Aluminium would soon be marked where a slide hits its end stops. This button takes the blows instead. Datum: the aluminium face that it sits on.
- Holes: reamed 6 mm, square to the face, at least 7 mm deep, with a 0.3 mm chamfer. One of the two is blind.
- It is met by an elastic nose, 11 mm across, with 1.7 kN at each stroke. In an overload the steel rim round that nose lands too, 14.6 mm across its face.
- One of the two runs in a channel 17 mm wide, with 1 mm at least to stay free on each side of the aluminium; the channel's roof is 9 mm above the hole's axis.
- It must stay in place without attention for the life of the slide.
- 3,000 a year.

The normal blow is soft, but an overload brings steel against steel, so the face must be hard. I turn the button from C45, harden it, then grind shank and face.

The head is 15 mm across. That covers the whole 14.6 mm rim and still clears the channel by 1 mm a side. It spreads the blow over about 142 mm² of aluminium, so 1,700 / 142 = 12 MPa. A thickness of 1.5 mm is enough, since the head lies flat on its seat and is squeezed rather than bent.

One hole is blind, so a screw from behind is out, and the button is held by a press fit: the shank is 6.03 mm in a 6 mm hole. The blows push it further home. The shank is 6 mm long, so it can't touch the bottom before the head seats. A 1 mm lead starts it straight, and a 5.5 mm relief under the head lets the wheel run out and the head sit flush.

The model, in CadQuery:

```python
"""Striker."""

import cadquery as cq

LEAD_IN = 0.3  # mouths of holes and ends of turned pieces
STRIKER_D = 15
STRIKER_T = 1.5
SHANK_D = 6
SHANK_L = 6
SHANK_GRIP = 0.03
SHANK_RELIEF_D, SHANK_RELIEF_W, SHANK_LEAD = 5.5, 1.1, 1


def half_section(points):
    """A turned shape's half section, from (diameter, z) corners."""
    return cq.Workplane("XZ").polyline([(d / 2, z) for d, z in points]).close()


# A hardened button; the underside of its head lies at z = 0
d = SHANK_D + SHANK_GRIP
striker = half_section([
    (0, -SHANK_L),
    (d - 2 * LEAD_IN, -SHANK_L),
    (d, SHANK_LEAD - SHANK_L),
    (d, -SHANK_RELIEF_W),
    (SHANK_RELIEF_D, -SHANK_RELIEF_W),
    (SHANK_RELIEF_D, 0),
    (STRIKER_D, 0),
    (STRIKER_D, STRIKER_T),
    (0, STRIKER_T),
]).revolve(360, (0, 0, 0), (0, 1, 0))

result = striker
```
